Half of a pneumatic toggle clamp's head, for welding fixtures. Places are x/z in mm from rear face and rod axis; y runs outward from the joint.

- Other half: 6 mm dowels 24.5/−31, 103.5/40; M8 25/32; M6 34/−29, 112/−32, 126/43.
- Cylinder: 26 mm pilot on the axis; M5 at y 16.5, z ±32.
- Arm: needs room to y 10.65; 16 mm pivot pin 144.5/10, nut seated at y 15.
- Rollers: 22 mm, y 10.1–20.1, from 107.2/−13 to 171.2/−13; 8.9 mm, entering from outside, 26.5/0 to 90.5/0.
- Slot cover: M2.5 17/0, 98/0.
- Arm stop: M6 at y 10, z 62, bearing at x 134.5.
- Seats z ±37.5, x 43–98: M8 x 54.5, 8 H7 x 89.5, y 15.
- Flank y 25: M8 44.5/27.5, 79.5/−27.5; 8 H7 crosswise.
- Sensor box: M3 4.2/−14, 4.2/−37.5; 5 mm switch 17.5/−16.

Static: pivot 37 kN, large roller 25 kN. 1,000 yearly.

The pivot sets the material. Between arm and nut seat the cheek is 4.35 mm thick, and after chamfers the pin bears on 3.4 mm: 37 kN / (16 × 3.4) = 680 MPa. That calls for tempered 42CrMo4.

Much of the half is hollow, so it is investment cast, with the toggle's pockets open to the joint, and then milled where something fits. The pockets go 17.5 mm deep at the rear and in the nose, which leaves 6.5 to 7.5 mm of wall.

The large roller runs in a blind groove 22 mm wide. Its floor at y 20.3 leaves 4.7 mm outside it over most of its length, and its front end is the roller's stop. The groove is hardened and ground, because it carries 25 kN on a line. The small roller's slot goes right through, so that the roller can enter from outside, and a 1 mm recess takes its cover. The M6 heads sink into counterbores from the flank, and a lug on top carries the arm stop.

The model, in build123d:

```python
"""Far housing."""

import functools
import math
from build123d import *

PITCH = {2: 0.4, 2.5: 0.45, 3: 0.5, 5: 0.8, 6: 1.0, 8: 1.25}
CLEARANCE = {2: 2.4, 2.5: 2.9, 3: 3.4, 5: 5.5, 6: 6.6, 8: 9}
COUNTERBORE = {5: 9, 6: 11, 8: 14}
DRILL_POINT = 140
LEAD_IN = 0.4  # chamfer at the mouths of tapped and reamed holes
EDGE, RIM = 0.4, 0.6  # broken edges, and the chamfers round the large recesses
PRESS = 0.02
PIVOT_X, PIVOT_Z = 144.5, 10
CROSS_X, TRACK_Z = 171.2, -13  # cross pin with the clamp shut, 1 degree and 0.7 mm past dead centre
GUIDE_X = 90.5  # guide pin with the clamp shut
STROKE = 64
PIVOT_D = 16
HUB_T = 20
SIDE_PLAY = 0.15
THRUST_T = 0.5
SLOT_Y = HUB_T / 2 + THRUST_T + SIDE_PLAY  # each cheek of the head from the joint
TRACK_W, TRACK_Y, TRACK_CORNER = 22, 20.3, 1  # roller groove, its floor, and the radius between them
GUIDE_W = 9
OVERRUN, SLOT_OVERRUN = 2, 0.5  # spare length of both grooves at 'open', and of the guide slot at 'shut'
NUT_RECESS_D = 20.4
NUT_SEAT_Y = 15
FLANK_Y, BEVEL_Y, BLEND = 25, 20, 2
SEAT_Z, SEAT_X0, SEAT_X1, SEAT_GAP = 37.5, 43, 98, 0.5  # mounting seats above and below
TOP_Z, BOTTOM_Z, NOSE_R, FLANK_R = 44, -42.5, 44, 40
NOTCH_X0, NOTCH_X1 = SEAT_X0 - SEAT_GAP, SEAT_X1 + SEAT_GAP
NOSE_X, NOSE_Z = PIVOT_X + NOSE_R, PIVOT_Z + NOSE_R
HEAD_OUTLINE = [(0, TOP_Z), (NOTCH_X0, TOP_Z), (NOTCH_X0, SEAT_Z), (NOTCH_X1, SEAT_Z), (NOTCH_X1, 46), (113.5, 46), (119, NOSE_Z),
                (NOSE_X, NOSE_Z, NOSE_R), (NOSE_X, -27, 10), (158, BOTTOM_Z, 40), (NOTCH_X1, BOTTOM_Z), (NOTCH_X1, -SEAT_Z),
                (NOTCH_X0, -SEAT_Z), (NOTCH_X0, BOTTOM_Z), (26, BOTTOM_Z), (24.5, BOTTOM_Z), (0, BOTTOM_Z)]
FLANK_OUTLINE = [(0, 39.5), (38.5, 39.5), (41, 36.5), (100, 36.5), (102, 41.5), (114, 42), (119, PIVOT_Z + FLANK_R),
                 (PIVOT_X + FLANK_R, PIVOT_Z + FLANK_R, FLANK_R), (PIVOT_X + FLANK_R, -15, 8), (140.5, -37.5, 60), (101, -37.5), (99.5, -33.5),
                 (41, -33.5), (38, -38), (26, -38), (24.5, -41), (0, -41)]
CHIN_AT, CHIN_SLOPE, CHIN_BEVEL = (183.5, -15.2), 27, 51  # the nose's underside and its bevel to the flank
LUG_X0, LUG_X1 = 121, 134.5
LUG_SECTION = [(0, 50), (-22.5, 50), (-22.5, 51.8), (-19.5, 54.4, 4), (-19.5, 60, 15), (-14.5, 70.5, 2), (0, 70.5)]  # y, z
HEEL_OUTLINE, HEEL_Y = [(135, -38), (140, -51.5, 1.5), (153, -47.5, 1), (150, -38)], 15
STOP_X = 141
STOP_SCREW_Y = 10
STOP_SCREW_Z = 62
REAR_WALL, ROOM_Z, POCKET_Y, CAST_FILLET = 4.5, 21.5, 17.5, 1.5
ROOM = [(REAR_WALL, -ROOM_Z, 3), (94, -ROOM_Z, 4), (99, -26, 4), (115.5, -26, 6), (131, -35.5, 30), (152, -35.5, 3), (160, -60), (200, -60), (200, 60),
        (STOP_X, 60), (STOP_X, 47, 4), (134, 36, 6), (118, 33, 6), (110.5, ROOM_Z, 3), (REAR_WALL, ROOM_Z, 10)]
FORK_POCKET = [(REAR_WALL, -ROOM_Z, 3), (92, -ROOM_Z, 3), (92, 6, 3), (110.5, 6, 3), (110.5, ROOM_Z, 3), (REAR_WALL, ROOM_Z, 10)]
NOSE_POCKET = [(142, 27, 3), (162, 22, 6), (167, 4, 3), (180, 4, 3), (179, 24, 20), (162, 43, 20), (146, 45, 3)]  # lightens the casting
TABLETS, TABLET_DEPTH = [(143.5, 34, 9.5, 20), (171, 10, 16, 22.5)], 1  # cast recesses: x, z, width, height
REAR_BEVEL = (4.5, 1)  # along x and y, above z 22, where the other half's duct cover ends
FLANK_HOLE_X, FLANK_HOLE_Z = (44.5, 79.5), 27.5  # side mounting: M8 and 8 H7, crosswise
SEAT_SCREW_X, SEAT_DOWEL_X, SEAT_HOLE_Y = 54.5, 89.5, 15  # narrow-face mounting, European pattern: M8 and 8 H7, 30 apart
MOUNT_THREAD = 10.5
MOUNT_HOLE = 11.5
FLANK_THREAD, FLANK_DOWEL = 9, 9  # depths
HEAD_DOWELS = [(24.5, -31), (103.5, 40)]
MAIN_SCREW = (25, 32)
MAIN_THREAD = 14
FAR_SCREWS = [(34, -29), (112, -32), (126, 43)]
FAR_SEAT_Y = 14
COVER_T, COVER_GAP = 1, 0.3
COVER_Y = FLANK_Y - COVER_T
DUCT_COVER = [(0.5, 22, 1), (88, 22, 1), (88, 33.5, 5), (132, 33.5, 8), (132, 7.5, 10), (104, 7.5, 6), (92, 15, 6), (12, 15, 5),
              (12, -26, 3), (24.5, -37.5, 3), (24.5, -41, 1), (0.5, -41, 4)]
SLOT_COVER = [(14, -8.5, 7), (101.5, -8.5, 7), (101.5, 8.5, 7), (14, 8.5, 7)]
SLOT_COVER_SCREWS = [(17, 0), (98, 0)]
COVER_THREAD = 7.5
OPEN_X = 17.5
OPEN_Z = -16
OPEN_HOLE = 5.3
TIE_Y = 16.5
TIE_Z = 32
TIE_THREAD = 13.3
PILOT_D = 26
BOX_SCREWS, BOX_THREAD = [(4.2, 14), (4.2, 37.5)], 6
UP = (Align.CENTER, Align.CENTER, Align.MIN)
X, Y, Z = Vector(1, 0, 0), Vector(0, 1, 0), Vector(0, 0, 1)


def rounded_path(corners, closed=True):
    """Lines through the corners (u, v), with an arc at each corner (u, v, radius)."""
    spots, runs = [Vector(*c[:2]) for c in corners], []
    for k, (corner, spot) in enumerate(zip(corners, spots)):
        if len(corner) == 2:
            runs.append((spot,))
            continue
        back, on = (spots[k - 1] - spot).normalized(), (spots[(k + 1) % len(spots)] - spot).normalized()
        half, radius = math.acos(back.dot(on)) / 2, corner[2]
        crown = spot + (back + on).normalized() * radius * (1 / math.sin(half) - 1)
        runs.append((spot + back * radius / math.tan(half), crown, spot + on * radius / math.tan(half)))
    return joined(runs, closed)


def joined(runs, closed):
    edges = []
    for k, run in enumerate(runs):
        if len(run) == 3:
            edges.append(Edge.make_three_point_arc(*run))
        following = runs[(k + 1) % len(runs)][0]
        if (closed or k + 1 < len(runs)) and (following - run[-1]).length > 1e-6:
            edges.append(Edge.make_line(run[-1], following))
    return Wire(edges)


def facing_up(wire):
    face = Face(wire)
    return face if face.normal_at().Z > 0 else -face


def outline(corners):
    return facing_up(rounded_path(corners))


def flank(y):
    """The sketch plane (x, z) that lies y toward the viewer from the joint."""
    return Plane.XZ.offset(y)


def mouth(point, out):
    """The place of a hole or a screw: on a face at point, with out pointing away from the work."""
    return Plane(origin=point, z_dir=out).location


def turned(corners):
    """A solid of revolution about z from corners (radius, z)."""
    with BuildPart() as solid:
        with BuildSketch(Plane.XZ):
            add(outline(corners))
        revolve(axis=Axis.Z)
    return solid.part


def point_of(d):
    return d / 2 / math.tan(math.radians(DRILL_POINT / 2))


def drilled(d, depth, lead=0.0):
    """A drilled or reamed hole with the drill's point below its depth."""
    rim = [(d / 2 + lead, 0), (d / 2, -lead)] if lead else [(d / 2, 0)]
    return turned([(0, 0), *rim, (d / 2, -depth), (0, -depth - point_of(d))])


def tap_drill(d, pitch=None):
    return round(d - (pitch or PITCH[d]) + 1e-6, 2 if d < 3 else 1)


def pilot_depth(d, depth, pitch=None):
    return depth + 1.6 * (pitch or PITCH[d])


def tapped(d, depth, pitch=None, core=None, deep=None):
    """A tapped hole: the thread at its major diameter, and the tap drill beyond it."""
    core, deep = core or tap_drill(d, pitch), deep or pilot_depth(d, depth, pitch)
    lead = min(LEAD_IN, d / 12)
    return turned([(0, 0), (d / 2 + lead, 0), (d / 2, -lead), (d / 2, -depth), (core / 2, -depth), (core / 2, -deep), (0, -deep - point_of(core))])


def counterbored(d, sink, through, bore=None, lead=0.0):
    r = (bore or COUNTERBORE[d]) / 2
    rim = [(r + lead, 0), (r, -lead)] if lead else [(r, 0)]
    return turned([(0, 0), *rim, (r, -sink), (CLEARANCE[d] / 2, -sink), (CLEARANCE[d] / 2, -through), (0, -through)])


def reamed_through(d, length, lead=LEAD_IN, far_lead=LEAD_IN):
    far = [(d / 2, far_lead - length), (d / 2 + far_lead, -length)] if far_lead else [(d / 2, -length)]
    return turned([(0, 0), (d / 2 + lead, 0), (d / 2, -lead), *far, (0, -length)])


def mouth_chamfer(d, lead):
    return turned([(0, 0), (d / 2 + lead, 0), (d / 2, -lead), (0, -lead)])


def track():
    with BuildSketch() as sketch:
        with Locations((CROSS_X - (STROKE + OVERRUN) / 2, TRACK_Z)):
            SlotCenterToCenter(STROKE + OVERRUN, TRACK_W)
    return sketch.sketch


def guide_slot():
    with BuildSketch() as sketch:
        with Locations((GUIDE_X + (SLOT_OVERRUN - STROKE - OVERRUN) / 2, 0)):
            SlotCenterToCenter(STROKE + OVERRUN + SLOT_OVERRUN, GUIDE_W)
    return sketch.sketch


def cover_seat(corners):
    with BuildSketch() as sketch:
        add(outline(corners))
        offset(amount=COVER_GAP)
    return sketch.sketch


def cast_pocket(sketch, depth, corner=CAST_FILLET):
    """A hollow from the joint into the near half, rounded at its floor."""
    with BuildPart() as pocket:
        with BuildSketch(flank(0)):
            add(sketch)
        extrude(amount=depth)
        fillet(pocket.faces().sort_by(Axis.Y)[0].edges(), corner)
    return pocket.part


@functools.cache
def head_room():
    """Room for the toggle, open round the nose for the arm."""
    with BuildPart() as room:
        for corners, depth in ((ROOM, SLOT_Y), (FORK_POCKET, POCKET_Y), (NOSE_POCKET, POCKET_Y)):
            add(cast_pocket(outline(corners), depth))
    return room.part


@functools.cache
def head_casting():
    """The near half of the head with all that is cast in it."""
    slope, bevel = math.radians(CHIN_SLOPE), math.radians(CHIN_BEVEL)
    chin = Plane(origin=(CHIN_AT[0], -FLANK_Y, CHIN_AT[1]), x_dir=(math.cos(slope), 0, math.sin(slope)),
                 z_dir=(math.sin(slope) * math.cos(bevel), -math.sin(bevel), -math.cos(slope) * math.cos(bevel)))
    with BuildPart() as half:
        with BuildSketch(flank(0)):
            add(outline(HEAD_OUTLINE))
        extrude(amount=BEVEL_Y)
        add(Solid.make_loft([flank(BEVEL_Y) * rounded_path(HEAD_OUTLINE), flank(FLANK_Y) * rounded_path(FLANK_OUTLINE)], ruled=True))
        split(bisect_by=chin, keep=Keep.BOTTOM)
        round_flank, round_side = (half.edges().filter_by(Plane.XZ).filter_by_position(Axis.Y, -y, -y) for y in (FLANK_Y, BEVEL_Y))
        fillet([e for e in round_flank if e.center().X > 0]
               + [e for e in round_side if e.center().X > NOTCH_X1 + 1 or e.center().Z > SEAT_Z and e.center().X < NOTCH_X0 - 1], BLEND)
        with BuildSketch(Plane.YZ.offset(LUG_X0)):  # lug for the arm stop
            add(outline(LUG_SECTION))
        extrude(amount=LUG_X1 - LUG_X0)
        with BuildSketch(flank(0)):  # heel at the end of the bottom wall
            add(outline(HEEL_OUTLINE))
        extrude(amount=HEEL_Y)
        with BuildSketch(Plane.XY.offset(DUCT_COVER[0][1])):
            add(outline([(-REAR_BEVEL[0], 2 * REAR_BEVEL[1] - FLANK_Y), (-REAR_BEVEL[0], -FLANK_Y), (REAR_BEVEL[0], -FLANK_Y)]))
        extrude(amount=TOP_Z, mode=Mode.SUBTRACT)
        add(head_room(), mode=Mode.SUBTRACT)
        with BuildSketch(flank(FLANK_Y)):
            for x, z, width, height in TABLETS:
                with Locations((x, z)):
                    RectangleRounded(width, height, 2.5)
        extrude(amount=-TABLET_DEPTH, mode=Mode.SUBTRACT)
    return half.part


def flank_holes(kind):
    """The side mounting pattern: kind 1 gives the threads, -1 the dowel holes."""
    return [(FLANK_HOLE_X[0], kind * FLANK_HOLE_Z), (FLANK_HOLE_X[1], -kind * FLANK_HOLE_Z)]


def groove_lead(sketch, y, way):
    """The chamfer round a groove that begins at y; way is 1 if it runs toward the flank."""
    with BuildPart() as lead:
        with BuildSketch(flank(y)):
            add(sketch)
            offset(amount=LEAD_IN)
        extrude(amount=way * LEAD_IN, taper=45)
    return lead.part


@functools.cache
def head_half():
    """What both halves have machined alike, on the near one."""
    with BuildPart() as half:
        add(head_casting())
        chamfer(half.edges().filter_by(Axis.X).filter_by(lambda e: (e.center() - Vector(NOTCH_X0 / 2, 0, TOP_Z)).length < 1), EDGE)  # the seam on top
        add(cast_pocket(track(), TRACK_Y, TRACK_CORNER), mode=Mode.SUBTRACT)
        add(groove_lead(track(), SLOT_Y, 1), mode=Mode.SUBTRACT)
        for sketch, floor in ((guide_slot(), 0), (cover_seat(SLOT_COVER), COVER_Y)):
            with BuildSketch(flank(floor)):
                add(sketch)
            extrude(amount=FLANK_Y, mode=Mode.SUBTRACT)
        add(groove_lead(guide_slot(), COVER_Y, -1), mode=Mode.SUBTRACT)  # the guide rollers go in from outside
        with Locations(mouth((PIVOT_X, -SLOT_Y, PIVOT_Z), Y)):
            add(drilled(PIVOT_D, FLANK_Y, LEAD_IN), mode=Mode.SUBTRACT)
        with Locations(mouth((PIVOT_X, -FLANK_Y, PIVOT_Z), -Y)):
            add(reamed_through(NUT_RECESS_D, FLANK_Y - NUT_SEAT_Y, RIM, 0), mode=Mode.SUBTRACT)
        with Locations(*[mouth((x, -FLANK_Y, z), -Y) for x, z in flank_holes(1)]):
            add(tapped(8, FLANK_THREAD), mode=Mode.SUBTRACT)
        with Locations(*[mouth((x, -FLANK_Y, z), -Y) for x, z in flank_holes(-1)]):
            add(drilled(8, FLANK_DOWEL, LEAD_IN), mode=Mode.SUBTRACT)
        with Locations(*[mouth((x, -FLANK_Y, z), -Y) for x, z in HEAD_DOWELS]):
            add(mouth_chamfer(6, LEAD_IN), mode=Mode.SUBTRACT)
        with Locations(*[mouth((x, -COVER_Y, z), -Y) for x, z in SLOT_COVER_SCREWS]):
            add(tapped(2.5, COVER_THREAD), mode=Mode.SUBTRACT)
        for side in (1, -1):
            with Locations(mouth((SEAT_SCREW_X, -SEAT_HOLE_Y, side * SEAT_Z), side * Z)):
                add(tapped(8, MOUNT_THREAD), mode=Mode.SUBTRACT)
            with Locations(mouth((SEAT_DOWEL_X, -SEAT_HOLE_Y, side * SEAT_Z), side * Z)):
                add(drilled(8, MOUNT_HOLE, LEAD_IN), mode=Mode.SUBTRACT)
            with Locations(mouth((0, -TIE_Y, side * TIE_Z), -X)):
                add(tapped(5, TIE_THREAD), mode=Mode.SUBTRACT)
        with Locations(mouth((0, 0, 0), X)):
            Cylinder(PILOT_D / 2, REAR_WALL + 1, align=UP, mode=Mode.SUBTRACT)
        with Locations(mouth((LUG_X0, -STOP_SCREW_Y, STOP_SCREW_Z), X)):
            Cylinder(CLEARANCE[6] / 2, LUG_X1 - LUG_X0, align=UP, mode=Mode.SUBTRACT)
    return half.part


with BuildPart() as housing:
    add(mirror(head_half(), about=Plane.XZ, mode=Mode.PRIVATE))
    with Locations(*[mouth((x, 0, z), -Y) for x, z in HEAD_DOWELS]):
        add(drilled(6 - PRESS, FLANK_Y, LEAD_IN), mode=Mode.SUBTRACT)
    with Locations(mouth((MAIN_SCREW[0], 0, MAIN_SCREW[1]), -Y)):
        add(tapped(8, MAIN_THREAD), mode=Mode.SUBTRACT)
    with Locations(*[mouth((x, FLANK_Y, z), Y) for x, z in FAR_SCREWS]):
        add(counterbored(6, FLANK_Y - FAR_SEAT_Y, FLANK_Y, lead=RIM), mode=Mode.SUBTRACT)
    with Locations(*[mouth((x, FLANK_Y, -y), Y) for x, y in BOX_SCREWS]):
        add(tapped(3, BOX_THREAD), mode=Mode.SUBTRACT)
    with Locations(mouth((OPEN_X, FLANK_Y, OPEN_Z), Y)):
        add(drilled(OPEN_HOLE, FLANK_Y - POCKET_Y, LEAD_IN), mode=Mode.SUBTRACT)

result = housing.part
```
